The first bellows of each digit in an air-driven glove links a fixed socket to the next bellows, at +120 to -45 kPa. Along its axis, from the socket's middle, a 10.5 mm spigot ends at 3.25 mm and starts at -1.75. The socket's ring, 13.6 mm in bore, surrounds it and ends level with it. A clamping ring, 11.7 mm in bore and 6.5 mm long, stands at 20.5 mm; in it the next bellows begins with a soft cuff of 10.6 mm bore, from 18.15 mm on. The thumb's bends most: 26 degrees about an axis 22 mm below, so it must lengthen by 10 mm. It should push with about 18 N, and neighbouring digits lie 21 mm apart. The maker needs 100,000 a year and can't blow-mould.

For 18 N at 120 kPa the folds need 150 mm². Crests of 17 mm and valleys of 11.8 mm with a 0.6 mm wall give a mean diameter of 13.8 mm at the middle of the wall, which is that area, and leave 4 mm to the next digit. Five folds of 2.7 mm fill the 14 mm between the rings, and share the 10 mm of stretch at 2 mm each.

Soft TPU is injected round a core and stripped off it. The 10.6 mm valleys then pass over 15.8 mm crests, 49% wider, which sets how deep the folds can be. Crests and valleys are rounded.

One end is a thin cuff that slips over the spigot and is bonded to it, as it is 0.1 mm loose there and would leak. The other is a stub, 10.5 mm across with a 1.1 mm wall, for bonding into the next cuff. The thicker wall backs the joint where the ring squeezes it and suction pulls inward.

CAD program (build123d, mm):

```python
"""Root bellows. The origin is on its axis in the middle of the folds, 10.25 mm from the socket's middle; +x runs toward the next bellows."""

import math
from build123d import *

CUT = Mode.SUBTRACT
LEAD_IN = 0.4
BELLOWS_Z, CREST_D, NECK_D, FOLD, ROOT_FOLDS, FOLDS = 11.5, 17, 11.8, 2.7, 5, 4  # the valleys stretch by under a half as they are stripped off the core
BELLOWS_WALL, CREST_R, VALLEY_R = 0.6, 1, 0.33
STUB_D, STUB_WALL, STUB_END = NECK_D - 2 * BELLOWS_WALL - 0.1, 1.1, 0.3  # each bellows ends in a thick stub, which is bonded in the cuff of the next; room at its end
ROOT_L, SECTION_L, DROOP = 20.5, 16.5, 4  # from ring to ring: this bellows, and the later ones, which droop by 4 degrees from one to the next and are measured 11.5 below the axis
SPARE = BELLOWS_Z * math.tan(math.radians(DROOP / 2))
BELLOWS_PITCH = SECTION_L + 2 * SPARE
HOLDER_L = 6.5
END_WALL = 1.5
NECK_END = HOLDER_L / 2 - END_WALL


def turned(outline, axis=Axis.Z):
    """A round solid from (radius, height) corners."""
    with BuildPart() as part:
        with BuildSketch(Plane.XZ):
            Polygon(*(outline if axis == Axis.Z else [p[::-1] for p in outline]), align=None)
        revolve(axis=axis)
    return part.part


def folds_solid(count, inset):
    """A group of folds along x, or with an inset the room inside it. Crests and valleys are round."""
    neck, crest, run, rise = NECK_D / 2 - inset, CREST_D / 2 - inset, FOLD / 2, (CREST_D - NECK_D) / 2 - CREST_R - VALLEY_R
    flank = math.atan2(rise, run) + math.asin((CREST_R + VALLEY_R) / math.hypot(run, rise))
    high = ((CREST_R - inset) * math.sin(flank), crest - (CREST_R - inset) * (1 - math.cos(flank)))
    low = (run - (VALLEY_R + inset) * math.sin(flank), neck + (VALLEY_R + inset) * (1 - math.cos(flank)))
    with BuildPart() as part:
        with BuildSketch(Plane.XZ):
            with BuildLine():
                for x in (FOLD * (k - (count - 1) / 2) for k in range(count)):
                    for s in (-1, 1):
                        RadiusArc((x + s * run, neck), (x + s * low[0], low[1]), s * (VALLEY_R + inset))
                        Line((x + s * low[0], low[1]), (x + s * high[0], high[1]))
                    ThreePointArc((x - high[0], high[1]), (x, crest), (x + high[0], high[1]))
                Polyline((count * run, neck), (count * run, 0), (-count * run, 0), (-count * run, neck))
            make_face()
        revolve(axis=Axis.X)
    return part.part


CUFF_END = BELLOWS_PITCH / 2 + HOLDER_L / 2 - BELLOWS_WALL - STUB_END
BELLOWS = {  # folds, where the cuff begins, where the stub ends, whether that is shut
    "root": (ROOT_FOLDS, -ROOT_L / 2 - NECK_END, ROOT_L / 2 + HOLDER_L / 2 - STUB_END, False),
    "straight": (FOLDS, -CUFF_END, BELLOWS_PITCH / 2 + HOLDER_L / 2 - STUB_END, False),
    "tip": (FOLDS, -CUFF_END, BELLOWS_PITCH / 2 + NECK_END - STUB_END, True),
}


def bellows_room(kind):
    """The air inside a bellows."""
    count, start, end, shut = BELLOWS[kind]
    half, neck, bore = count * FOLD / 2, NECK_D / 2 - BELLOWS_WALL, (NECK_D if shut else STUB_D) / 2 - STUB_WALL
    floor = end - STUB_WALL if shut else end
    with BuildPart() as room:
        add(folds_solid(count, BELLOWS_WALL))
        add(turned([(0, start), (neck + 0.04, start), (neck, -half), (0, -half)], Axis.X))
        add(turned([(0, half), (bore + 0.3, half), (bore, half + 0.3), (bore - 0.05, floor), (0, floor)], Axis.X))
    return room.part


kind = "root"

count, start, end, shut = BELLOWS[kind]
half, r, shoulder = count * FOLD / 2, (NECK_D if shut else STUB_D) / 2, end + STUB_END - HOLDER_L + BELLOWS_WALL
step = [] if shut else [(NECK_D / 2, shoulder), (r, shoulder)]
with BuildPart() as part:
    add(folds_solid(count, 0))
    add(turned([(0, start), (NECK_D / 2, start), (NECK_D / 2, -half), (0, -half)], Axis.X))
    add(turned([(0, half), (NECK_D / 2, half), *step, (r, end - LEAD_IN), (r - LEAD_IN, end), (0, end)], Axis.X))
    add(bellows_room(kind), mode=CUT)

result = part.part
```
